- Crossbar for the seat frame of a folding cloth chair. It keeps two side rails parallel; the front one also carries the end of the cloth.
- Rails: hardwood, 32 mm deep and 20 mm thick, with inner faces 452 mm apart.
- Position: centred on the rails' depth, 40 mm from each rail's end.
- Cloth 430 mm wide wraps three quarters round the front bar and is stapled to its inner edge.
- Test loads on the front bar, spread across the cloth: 1,600 N downward as someone sits, or 1.5 kN of cloth pull roughly along the rails. The rails slope up to 23°.
- The joint must resist twisting, as the cloth pulls off the bar's axis.
- Outdoors, in showers and damp air.
- Two per chair, both to one design: 40,000 a year.

Cloth pull runs roughly along the rails, so the bar lies flat: 32 mm along the rail and 20 mm high. In beech, 1.5 kN spread over 430 mm of the 452 mm span gives 89 N m and 26 MPa. The downward load crosses the thinner way and is worse, at about 50 MPa on the sloping bar. Clear dry beech breaks above 100 MPa.

Each end has a tenon 14 mm long, 9.8 mm thick and the full 32 mm wide. The width gives long-grain glue area against twisting. The thickness leaves 11 mm of rail above and below a 10 mm mortise.

The bar is sawn from planed strip and tenoned lying flat. With no shoulder on the narrow edges, only the two broad faces need cutting. The square shoulders set the frame's 452 mm width. Long edges are rounded to 4 mm, so the cloth does not bend over a sharp corner.

The model, in OpenSCAD:

```openscad
// Seat bar.

$fn = 96;

WIDTH = 580;
DEPTH = 32;
THICK = 20;
BAR_EDGE_R = 4;
MORTISE_W = 10;
TENON_L = 14;
TENON_PLAY = 0.2;
FRAME_GAP = 2;
PROP_SIDE = WIDTH / 2 - THICK;
BACK_SIDE = PROP_SIDE - FRAME_GAP - THICK;
SEAT_SIDE = BACK_SIDE - FRAME_GAP - THICK;
side = SEAT_SIDE;

module bar() {
    linear_extrude(height = 2 * side, center = true)
        offset(r = BAR_EDGE_R)
            offset(delta = -BAR_EDGE_R)
                square([DEPTH, THICK], center = true);
}

module tenons() {
    cube([DEPTH, MORTISE_W - TENON_PLAY, 2 * (side + TENON_L)], center = true);
}

union() {
    bar();
    tenons();
}
```
